- Backs the spring of a small overload clutch in a toy's gearbox.
- Datum: the end face of the clutch hub's sleeve, on the same shaft.
- Shaft: 3 mm steel, knurled, turning at about 114 rpm.
- Spring: 5.8 mm outside, 0.4 mm wire, bearing at the datum. It pushes with 2.7 N, and with 3 N while the clutch slips.
- A fixed plastic wall stands 1.6 mm beyond the datum. The collar may brush it but not drag.
- Free radius round the shaft: 6.5 mm.
- It goes on last, by a straight push, and must never creep back.
- 100,000 a year.

All this ring does is stay where it is pushed, against 3 N. A press fit is enough, with no clip or groove in the shaft.

It is moulded acetal with a 2.92 mm bore, 0.08 under the shaft. The knurl bites into the bore. Acetal also slides well if the ring touches the wall.

It is pushed on until it meets the hub's sleeve, so nobody has to gauge the spring's length. At 1.5 mm long it uses nearly all the room and leaves 0.1 mm to the wall.

The outside is 6.6 mm, which backs the whole 5.8 mm spring with 0.4 mm to spare all round. The edge by the wall has a 0.3 mm chamfer, and both ends of the bore have a lead-in for the shaft.

The part in OpenSCAD (millimetres):

```openscad
// Clutch collar, built along x about the shaft's axis. The datum, the end of the hub's sleeve, lies at x = COLLAR_X, and the wall beyond it at x = -GEAR_ROOM.

$fn = 96;

GAP = 0.1;  // between pieces that lie on each other
CRANKSHAFT_D = 3;
TIGHT = -0.08;
GEAR_ROOM = 6;
GEAR_END = GEAR_ROOM - GAP;
COLLAR_X = -4.4;
SPRING_D = 5.8;
eps = 0.01;

// A body of revolution about x from its profile [radius, place along the axis].
module turned(profile)
    rotate([0, 90, 0])
        rotate_extrude()
            polygon(profile);

// A boss of diameter d; lead chamfers the end.
module post(d, start, end, lead)
    turned([
        [0, start],
        [d / 2, start],
        [d / 2, end - sign(end - start) * lead],
        [d / 2 - lead, end],
        [0, end]
    ]);

// A hole along x with a lead-in at each end.
module shaft_bore(start, end, d) {
    r = d / 2;
    lead = 0.15;
    turned([
        [0, start - eps],
        [r + lead, start - eps],
        [r, start + lead],
        [r, end - lead],
        [r + lead, end + eps],
        [0, end + eps]
    ]);
}

module collar()
    difference() {
        post(SPRING_D + 0.8, COLLAR_X, -GEAR_END, 0.3);
        shaft_bore(-GEAR_END, COLLAR_X, CRANKSHAFT_D + TIGHT);
    }

collar();
```
